Design the housing in which the steering pivot of a battery vehicle turns. It is welded into two chassis plates with 60.4 mm holes. From the housing's lower face, the plates lie at 31 to 39 mm and at 90 to 95 mm. The upper face is at 120 mm.

The pivot is 25 mm across and runs in two ball bearings, 25 × 42 × 9 mm. The upper one ends level with the top face. At the bottom, a 29 mm shoulder on the pivot rises 2 mm past the lower face and must not touch the bearing. A needle thrust bearing, 40 to 60 mm across, runs under the lower face and carries up to 1.2 kN of weight. A pull on the tiller adds 150 N·m of tilt. Indoors, dusty, 200 a year.

Both bearing seats must be in line and hold a press fit, so this is a turned part. S355 welds well to the chassis plates.

The outside is 60 mm, which fits the plate holes and backs the thrust bearing. Each seat is turned to 41.5 mm and, after welding, bored to 41.988 mm, 0.012 mm under the bearing, so the outer rings stay put. A 35 mm bore between the seats leaves a 3.5 mm shoulder for each ring.

The upper seat is 9 mm deep, so its bearing ends flush. The lower one is 12 mm deep, which puts the bearing 3 mm inside and 1 mm clear of the pivot's shoulder. The bearings' middles are then 108 mm apart, and 150 N·m gives 1.4 kN on each.

The plates stay 19 mm and 16 mm away from the seats, and fillets on their outer faces come about 4 mm nearer. That limits distortion at the seats but doesn't rule it out: welding can still move them by a few hundredths of a millimetre, more than the 0.012 mm of the fit. Seats finished before welding could therefore lose their press fit. Turned to 41.5 mm, they keep 0.24 mm a side to bore away, several times that movement, and one bar through the housing bores both in line. Powder coat is masked off the seats and off the lower face, where it would break up under the thrust bearing and leave play. The model shows the housing as turned for welding.

The part in CadQuery (millimetres):

```python
"""Kingpin housing."""

import cadquery as cq

WELD_STOCK = 0.5  # the seats are turned this much under the bearing; after welding, one bar bores both to 41.988
BEARINGS = {6002: (15, 32, 9), 6004: (20, 42, 12), 6201: (12, 32, 10), 6202: (15, 35, 11), 6905: (25, 42, 9)}
KING_SEAT, KING_TOP, KING_D = 185, 305, 60  # ends and diameter of the kingpin housing

# Powder coat is masked off the seats and the lower face.
h, r, seat = KING_TOP - KING_SEAT, KING_D / 2, (BEARINGS[6905][1] - WELD_STOCK) / 2
housing = (
    cq.Workplane("XZ")
    .polyline([
        (21.5, 0), (r - 0.5, 0), (r, 0.5), (r, h - 1), (r - 1, h), (21.5, h),
        (seat, h - 0.75), (seat, h - 9), (17.5, h - 9), (17.5, 12), (seat, 12), (seat, 0.75),  # boring leaves 0.5 of each seat's chamfer
    ])
    .close()
    .revolve(360, (0, 0), (0, 1))
)

result = housing
```
